This is the moving half of a solar wing's hinge on a small satellite. It turns 90° once in orbit, from upright to level, and must then stop the wing.

Datum: the axis of a 2 mm steel pin, wing open, y inward, z up.

- Fixed lugs stand outside x = ±16.25.
- A torsion spring, 3.9 across, fills x = ±7.5 round the pin. Its moving leg points outward, with its underside 1.95 below the axis, and pushes down with 14 N mm open and 34 N mm shut.
- The wing is a 1.6 mm sheet. Its upper face lies at z = -3.2, its root edge at y = -0.7, and two M2 screws come up through it at x = ±12.5, y = -5.2.
- The satellite's base plate has its underside at z = -2 and its edge at y = 3.3; it can take the stop.

The wing arrives undamped with about 0.04 J. The floor is 9 below the axis. Vacuum, no grease. Eight a year.

One piece has to be hinge, spring seat and stop. Two knuckles of 3 mm radius run from x = 7.5 to 16.15, which leaves the spring its bay and 0.1 mm play to each lug. Their 2.05 bores are reamed in line in a jig, so that the pin turns freely without grease.

A web 1.2 thick joins the knuckles. Its top lies 2 below the axis, right under the spring's leg. The same web runs on inward to y = 6.5 as a heel. It comes up flat under the base plate with 3.2 mm of overlap, so no separate stop needs setting.

Outboard of the pin the ends thicken to 2.7, to give the M2 screws thread. Shut, the heel hangs 6.5 below the axis and still clears the floor.

I mill it from 7075-T6 for the blow at the stop. The blow itself is still to be tested.

CAD program (CadQuery, mm):

```python
"""Wing leaf."""

import cadquery as cq

HINGE_W = 48.5
KNUCKLE_R = 3
RUN_BORE = 2.05  # for a pin of 2; every pin and journal runs dry, on a film of molybdenum disulphide
HINGE_LUG = 8
SPRING_BAY = 15
END_PLAY = 0.1
LEAF_T, LEAF_REACH, LEAF_HEEL, LEAF_SCREW = 2.7, 7.3, 6.5, (12.5, 4.5)
WING_DROP = 3.2
WING_GAP = 0.7
LEG_SEAT = 2
LEAD_IN = 0.3


def both(u, *rest):
    return [(-u, *rest), (u, *rest)]


def pin_bores(half):
    """In line along x, with a lead-in at each end."""
    r = RUN_BORE / 2
    return (
        cq.Workplane("XY")
        .polyline([
            (-half, 0),
            (-half, r + LEAD_IN),
            (-half + LEAD_IN, r),
            (half - LEAD_IN, r),
            (half, r + LEAD_IN),
            (half, 0),
        ])
        .close()
        .revolve(360, (0, 0, 0), (1, 0, 0))
    )


half = HINGE_W / 2 - HINGE_LUG - END_PLAY
knuckles = (
    cq.Workplane("YZ")
    .workplane(offset=SPRING_BAY / 2)
    .moveTo(KNUCKLE_R, 0)
    .lineTo(KNUCKLE_R, -WING_DROP)
    .lineTo(-LEAF_REACH, -WING_DROP)
    .lineTo(-LEAF_REACH, LEAF_T - WING_DROP)
    .lineTo(-KNUCKLE_R, LEAF_T - WING_DROP)
    .lineTo(-KNUCKLE_R, 0)
    .threePointArc((0, KNUCKLE_R), (KNUCKLE_R, 0))
    .close()
    .extrude(half - SPRING_BAY / 2)
    .mirror("YZ", union=True)
    .cut(pin_bores(half))
)

# the heel stops the wing under the base plate
heel = (
    cq.Workplane("XY")
    .box(2 * half, LEAF_REACH + LEAF_HEEL, WING_DROP - LEG_SEAT, centered=(True, False, False))
    .translate((0, -LEAF_REACH, -WING_DROP))
)

leaf = (
    knuckles.union(heel)
    .copyWorkplane(cq.Workplane("XY"))
    .pushPoints(both(LEAF_SCREW[0], -LEAF_SCREW[1] - WING_GAP))
    .hole(2)
)

result = leaf
```
